Each wheel of a field robot runs on two flanged ball bearings, 8 x 16 x 5 mm, pressed into a housing from both ends. Their flanges, 1.1 mm thick and flush with the bearings' outer faces, lie outside the housing's ends, which are 16 mm apart. An 8 mm axle passes through both. A nut clamps the hub, both inner rings and whatever lies between them against a shoulder on the axle.

We need the piece between the inner rings. Tightening the nut hard must not load the balls sideways, and the wheel may have only barely perceptible end play. The inner rings are 10.6 mm across, and the seals start just outside that, 0.4 mm back from the rings' faces. The bearings are sealed, but damp soil surrounds them. Eight a year.

Everything here hangs on one length. With both flanges seated, the inner rings are 16 + 2 x 1.1 - 2 x 5 = 8.2 mm apart. A sleeve shorter than that would let the nut squeeze the rings together and load the balls. I make it 8.3 mm, so the clamped stack is the longer one by 0.1 mm. This does not become end play, since the outer rings are pressed in and cannot float: with both flanges forced home, the sleeve would push the inner rings apart and load the balls the other way. So press the first bearing home and rest it on both its rings, or the next push would go through its balls. Put in the sleeve, and press the second bearing on both its rings at once, only until its inner ring meets the sleeve. Its flange then stands 0.1 mm off the housing, the nut loads no balls, and the wheel has only the bearings' own slight play. If the flange touches the housing first, the sleeve is too short.

The sleeve is a plain ring with an outside diameter of 10.5 mm. It covers the inner ring's face but stays off the seal. Its 8.2 mm bore slides over the 8 mm axle without having to fit it. That lets the sleeve sit 0.1 mm off centre and reach 0.05 mm past the inner ring, but the seal lies 0.4 mm back and stays clear.

Turning gives both faces square to the bore, and facing brings the length to size. Stainless 303 turns well and does not rust against the axle in damp soil.

The part in CadQuery (millimetres):

```python
"""Bearing spacer."""

import cadquery as cq

BARREL = (23, 39)
BEARING_FLANGE, WHEEL_FLOAT = 1.1, 0.1  # F688 bearings; their spacer is so much too long that the nut never loads the balls
STUB_SHOULDER, HUB_AT = BARREL[0] - BEARING_FLANGE, BARREL[1] + BEARING_FLANGE + WHEEL_FLOAT
BEARING_W = 5

length = HUB_AT - STUB_SHOULDER - 2 * BEARING_W
spacer = cq.Workplane("XY").circle(5.25).circle(4.1).extrude(length)

result = spacer
```
